Job: keep the hull of a 4.5 kg pool robot off paving and pool steps. Two of these are fitted per robot, at diagonally opposite corners, so 40,000 a year.

Datum: the floor under the mounting post; x outboard with 0 at the outer boss, y along the hull, z up.

- Post: axis along x at z = 42. A tube 11.2 mm across comes from inboard and ends at x = -2.5; a 6.6 mm spigot goes on from there to x = 0, where a 7.4 mm boss closes it.
- The hull's underside, near z = 27 at the stern and z = 25 at the bow, has a notch from x = -10.3 to 0.3 and y = -10.3 to 10.3.
- Above it there is room within y = ±11, up to z = 52.

The foot must reach z = 0 and slide over step edges. It should stand well out toward the hull's end (negative y), where the load is worst: 108 N on the tip when the robot is set down hard. Pool water, sun, rough concrete.

A blade 10 mm thick fills the notch with 0.3 mm around it, so the notch stops it from turning and one post is enough to hold it. Only a 2.5 mm wall lies on the spigot, in a 6.55 mm hole. Tube and boss shut it in, and it needs no screw of its own.

The sole runs from y = 3 to -50 and rises 2 mm on the way; its tip is rounded by 3 mm, so that it slides over an edge. With 108 N at the tip, 40 mm from the notch, the section there (Z about 530 mm³) sees 8 MPa. The neck in the notch is worse off: with 50 mm to its middle and Z about 440 mm³ it sees 12 MPa in bending and 1 MPa in compression, 13 MPa in all, against a yield of about 30 MPa.

Polypropylene stands that, doesn't mind pool water, and gives on concrete instead of chipping. The plain grade turns brittle in the sun, so it must be a UV-stabilised one. The foot is injection moulded and cored from the inboard side to 2.5 mm walls, which also makes room for the tube. The outer edges are rounded by 1.5 mm.

CAD program (FreeCAD, mm):

```python
"""Foot right. A blade that keeps the hull off steps, cored from the inboard side."""

import math
import FreeCAD as App
import Part
from FreeCAD import Vector

SKIN = 2.5  # the foot's wall
DRAFT = 1.0
STERN_POST = (-162, 42, 127.5, 130)
SPIGOT_HOLE = 6.55
FOOT = [(-52, 9), (-50, 2), (3, 0), (10, 24), (10, 51), (-10, 51), (-10, 23)]  # y from its post, z
FOOT_W = 10


def outline(corners, x, radius, inset=0.0, taper=0.0):
    """A polygon with rounded corners, drawn in by inset; the taper draws the rounded outline in further."""
    points = [Vector(x, y, z) for y, z in corners]
    arcs = []
    for i, corner in enumerate(points):
        before = (corner - points[i - 1]).normalize()
        after = (points[(i + 1) % len(points)] - corner).normalize()
        n1 = Vector(1, 0, 0).cross(before)  # into the outline
        n2 = Vector(1, 0, 0).cross(after)
        side = 1 if before.cross(after).x > 0 else -1  # -1 at a hollow corner
        r = max(radius - inset, 0.5)
        centre = corner + (n1 + n2) * ((inset + side * r) / (1 + n1.dot(n2)))
        reach = -side * (r - side * taper)
        middle = (n1 + n2).normalize()
        arcs.append((centre + n1 * reach, centre + middle * reach, centre + n2 * reach))
    edges = []
    for i, (start, middle, end) in enumerate(arcs):
        edges.append(Part.Arc(start, middle, end).toShape())
        edges.append(Part.LineSegment(end, arcs[(i + 1) % len(arcs)][0]).toShape())
    return Part.Wire(edges)


def prism(corners, x, depth, radius, inset=0.0, draft=0.0):
    """The outline at x, carried along +x; it narrows by the draft."""
    taper = depth * math.tan(math.radians(draft))
    base = outline(corners, x, radius, inset)
    top = outline(corners, x + depth, radius, inset, taper)
    return Part.makeLoft([base, top], True, True)


IN = Vector(-1, 0, 0)


def foot_room(wall):
    return prism(FOOT, -FOOT_W, FOOT_W - wall, 3, wall, DRAFT)


foot = prism(FOOT, -FOOT_W, FOOT_W, 3, draft=DRAFT)
foot = foot.makeFillet(1.5, [e for e in foot.Edges if e.BoundBox.XMin > -0.01])
foot = foot.cut(foot_room(SKIN))
foot = foot.cut(Part.makeCylinder(SPIGOT_HOLE / 2, 5, Vector(1, 0, STERN_POST[1]), IN))

result = foot
Part.show(result)
```
